Two parallel rails in each float carry a sliding battery tray. Design one rail; we need 160 a year.

Measure from the front face of the first bulkhead. The bulkheads, each 10 mm thick, have front faces at 0, 240, 430 and 526 mm. The last one is watertight, so the rail may enter it by 5 mm but not pass through. The rails lie 44 mm apart, and the tray must ride 2 mm above the bulkheads' sills. Below that level there are about 35 mm down to the hull.

The tray slides in from the front with two packs of about 1.85 kg each, with fuse and half the tray included. One of them sits wholly between the first two bulkheads. Allow for a 5 g knock. The rails also tie the bulkheads together while the set is built on the bench. Bilge water and a chafed battery lead are both possible.

A plain 12 mm round rod does all of this. I use phenolic laminate because it insulates if a lead chafes, doesn't corrode and bonds to the bulkheads. The only operation is a saw cut.

The length is 531 mm: 526 to the watertight bulkhead plus the 5 mm that enters it.

The longest clear span is 230 mm. A 1.85 kg pack at 5 g puts 91 N on two rails, so 45 N on each. Spread over the span, that gives 45 × 230 / 8 = 1,300 N mm, and a 12 mm rod has a section modulus of 170 mm³. The stress is about 8 MPa, very little for this material.

Sag matters more than strength. With a modulus of about 7,000 MPa the rod bends roughly 1 mm in the knock and 0.2 mm at rest, so the tray still clears the sills. The round top touches the tray along a line, so it slides easily and grit falls off.

CAD program (FreeCAD, mm):

```python
"""Battery rail."""

import FreeCAD as App
import Part
from FreeCAD import Vector

TUBE_FRONT = -464
MOUTH_AT = 14
MOUTH_T = 20
BULKHEAD_T = 10
RAIL_D = 12
RAIL_POCKET = 5
POD_X, BEAM_PITCH = -42, 326
BEAM_X = (POD_X - BEAM_PITCH / 2, POD_X + BEAM_PITCH / 2)
BLOCK_L = 30
BULKHEAD_X = (TUBE_FRONT + MOUTH_AT + MOUTH_T, BEAM_X[0] + BLOCK_L / 2, 0)  # their front faces
AFT_BULKHEAD_X = BEAM_X[1] - BLOCK_L / 2 - BULKHEAD_T
RAIL_L = AFT_BULKHEAD_X + RAIL_POCKET - BULKHEAD_X[0]

result = Part.makeCylinder(RAIL_D / 2, RAIL_L)
Part.show(result)
```
